Design the second of three stacked shells that make ring jets in a diffusion pump. Heights are from the top of the shell below; radii are from the axis.

Below: a rim of radius 125, with three 2 mm angle spacers over its edge that carry and centre yours. Your skirt forms the lower jet round this rim.

Above: the next shell rests on 2 mm spacers over your rim, which has radius 85 at height 70. Its skirt ends at radius 108, height 46. The jet between must miss your shell and strike the barrel, radius 179, above height -93, where it is cooled.

A 127 mm chimney passes through the middle; vapour for the upper jet rises round it. Everything leaves through a 350 mm inlet.

Oil vapour at 235 C and 160 Pa; a spring presses down with about 33 N. No zinc or paint. 120 a year.

A round, stepped shell under some 30 N can be thin sheet: 1.5 mm DC01, spun in two stages and nickel-plated. At 120 a year, formers make more sense than press tools. Corners have a 4 mm radius on the sheet's middle line.

At the bottom, the skirt is 127.4 mm in radius inside. Round the 125 mm rim that makes a 2.4 mm throat and leaves 0.4 mm of play over the spacers. Below the throat it flares at 55 degrees from vertical, which turns the vapour down and outward. Its edge, at 148.6 mm, passes the inlet easily.

At the top, the rim is about 13 mm wide and leaves almost 9 mm round the chimney for vapour.

Under the rim a lip slopes out at 40 degrees from vertical to a waist of 104 mm. Carried on, that line passes about 4 mm clear of my own shoulder and of the skirt's edge, and meets the wall near height -53, within the cooled part.

The part in FreeCAD (millimetres):

```python
"""Middle tier. Here z = 0 is the top of its own rim, which is height 70 in the brief."""

import FreeCAD as App
import Part
from FreeCAD import Vector
from math import cos, radians, tan

EDGE = 1
SLIP = 0.2
FLOOR_Z = 190
FLOOR_T = 12
SHEET = 1.5
POOL_Z, FOOT_R = FLOOR_Z + FLOOR_T, 160
TIERS = [(125, 440), (85, 510), (46, 575)]
JET_GAP, JET_RIM, JET_THROAT, SPIN_R = 2, 12, 10, 4
LIP_W, LIP_ANGLE, JET_SKIRT, JET_ANGLE = 19, 40, 14, 55  # a nozzle's inner and outer cone


def sheet_side(points, offset, radius):
    """One side of the sheet: its edges and its two end points."""
    across = Vector(0, 1, 0)
    ways = [(b - a).normalize() for a, b in zip(points, points[1:])]
    first = start = points[0] + ways[0].cross(across) * offset
    edges = []
    for p, u, v in zip(points[1:-1], ways, ways[1:]):
        half = u.getAngle(v) / 2
        middle = (u + v).normalize()
        inward = (v - u).normalize()
        a = p - u * (radius * tan(half)) + u.cross(across) * offset
        m = p + inward * (radius / cos(half) - radius) + middle.cross(across) * offset
        b = p + v * (radius * tan(half)) + v.cross(across) * offset
        edges += [Part.LineSegment(start, a).toShape(), Part.Arc(a, m, b).toShape()]
        start = b
    last = points[-1] + ways[-1].cross(across) * offset
    edges.append(Part.LineSegment(start, last).toShape())
    return edges, first, last


def sheet_section(points, t, radius):
    """The section of formed sheet about a middle line with rounded corners."""
    line = [Vector(x, 0, z) for x, z in points]
    left, left_first, left_last = sheet_side(line, t / 2, radius)
    right, right_first, right_last = sheet_side(line, -t / 2, radius)
    outline = [*left, Part.LineSegment(left_last, right_last).toShape(),
               *reversed(right), Part.LineSegment(right_first, left_first).toShape()]
    return Part.Face(Part.Wire(outline))


def skirt_line(below, top):
    """The throat and flare that make a nozzle round the tier below."""
    r, z = TIERS[below][0], TIERS[below][1] - top
    throat = r + JET_GAP + 2 * SLIP + SHEET / 2
    return [(throat, z + JET_GAP + SHEET / 2), (throat, z - JET_THROAT),
            (throat + JET_SKIRT * tan(radians(JET_ANGLE)), z - JET_THROAT - JET_SKIRT)]


def tier_line(n):
    """Rim, throat, lip and waist; the lip throws the jet clear of the skirt under it."""
    r, top = TIERS[n][0] - SHEET / 2, TIERS[n][1]
    waist = r + LIP_W if n else FOOT_R - SHEET / 2
    nozzle = [(r - JET_RIM, -SHEET / 2), (r, -SHEET / 2), (r, -JET_THROAT - EDGE),
              (waist, -JET_THROAT - EDGE - (waist - r) / tan(radians(LIP_ANGLE)))]
    if n == 0:
        return [*nozzle, (waist, POOL_Z - top)]
    skirt = skirt_line(n - 1, top)
    return [*nozzle, (waist, skirt[0][1]), *skirt]


points = tier_line(1)
t = SHEET

part = sheet_section(points, t, SPIN_R).revolve(Vector(0, 0, 0), Vector(0, 0, 1), 360)

result = part
Part.show(result)
```
